- The strap holds a battery pack down on the floor of a robot's hull.
- Datum: the middle of the pack, on the floor.
- Pack: 150 mm wide, 175 mm long, 75 mm high, 3.3 kg. Its sockets stand on top, beginning 58 mm from the middle along its length.
- Floor: four M4 studs at 91 mm to each side and 11 mm to front and rear, standing 10 mm high.
- A 6 mm foam pad, 140 × 40 mm, lies between strap and pack and should be squeezed by about a third.
- On one side a fuse holder begins 101 mm from the middle.
- Load: the robot may be turned over for service. The pack then hangs with 32 N; allow double for knocks.
- Dry. 300 a year.

A top hat folded from one strip reaches over the pack and down to the studs on both sides. I cut it from 1.5 mm 5052, which folds at a 1.5 mm radius without cracking.

The strip is 40 mm wide, as wide as the pad. Its underside stands 79 mm above the floor, 4 mm over the pack, so the 6 mm pad is squeezed by up to 2 mm. The legs clear the pack by 1.75 mm each side. The feet end 99 mm from the middle, just short of the fuse holder, and have 4.5 mm holes for the studs.

Turned over with knocks, the top carries 65 N over 153.5 mm. Taken as a simple beam that is 65 × 153.5 / 8 = 1,250 N mm on 15 mm³, or 83 MPa, under half the yield. The top then bows by about 4 mm and springs back.

The part in FreeCAD (millimetres):

```python
"""Battery strap."""

import math

import FreeCAD as App
import Part
from FreeCAD import Vector

CLEAR = {3: 3.4, 4: 4.5, 5: 5.5, 6: 6.6, 8: 9, 10: 11}  # clearance holes, ISO 273
BATTERY_W = 150
BATTERY_H = 75
STRAP_T, STRAP_R, STRAP_W = 1.5, 1.5, 40
STRAP_FOOT, STRAP_HOLES = 22, 22
STRAP_H = BATTERY_H + 4
STRAP_STUD_X = BATTERY_W / 2 + 16


def rounded(corners, y=0):
    """A polygon of corners (x, z); a third number rounds that corner."""
    points = [Vector(c[0], y, c[1]) for c in corners]
    bends = []
    for c, before, p, after in zip(corners, points[-1:] + points[:-1], points, points[1:] + points[:1]):
        if len(c) == 2:
            bends.append([p])
            continue
        r = c[2]
        a = (before - p).normalize()
        b = (after - p).normalize()
        half = a.getAngle(b) / 2
        reach = r / math.tan(half)
        middle = p + (a + b).normalize() * (r / math.sin(half) - r)
        bends.append([p + a * reach, middle, p + b * reach])
    edges = []
    for last, bend in zip(bends[-1:] + bends[:-1], bends):
        edges.append(Part.LineSegment(last[-1], bend[0]).toShape())
        if len(bend) == 3:
            edges.append(Part.Arc(*bend).toShape())
    return Part.Face(Part.Wire(edges))


def folded(line, t, r, y=0):
    """The section of a sheet that is folded along a middle line."""
    points = [Vector(px, pz, 0) for px, pz in line]
    ways = [(b - a).normalize() for a, b in zip(points, points[1:])]
    faces = []
    for s in (1, -1):
        corners = []
        for p, a, b in zip(points, ways[:1] + ways, ways + ways[-1:]):
            q = p + Vector(-a.y - b.y, a.x + b.x, 0) * (s * t / 2 / (1 + a.dot(b)))
            turn = s * a.cross(b).z
            corners.append((q.x, q.y) if abs(turn) < 1e-9 else (q.x, q.y, r if turn > 0 else r + t))
        faces += corners[::s]
    return rounded(faces, y)


STRAP_LINE = [(s * x, z) for s in (-1, 1) for x, z in [(BATTERY_W / 2 + 2 + STRAP_FOOT, STRAP_T / 2), (BATTERY_W / 2 + 2.5, STRAP_T / 2), (BATTERY_W / 2 + 2.5, STRAP_H + STRAP_T / 2)][::-s]]

strap = folded(STRAP_LINE, STRAP_T, STRAP_R, -STRAP_W / 2).extrude(Vector(0, STRAP_W, 0))
holes = [
    Part.makeCylinder(CLEAR[4] / 2, 2 * STRAP_T, Vector(x, y, -STRAP_T / 2))
    for x in (-STRAP_STUD_X, STRAP_STUD_X)
    for y in (-STRAP_HOLES / 2, STRAP_HOLES / 2)
]
strap = strap.cut(holes)

result = strap
Part.show(result)
```
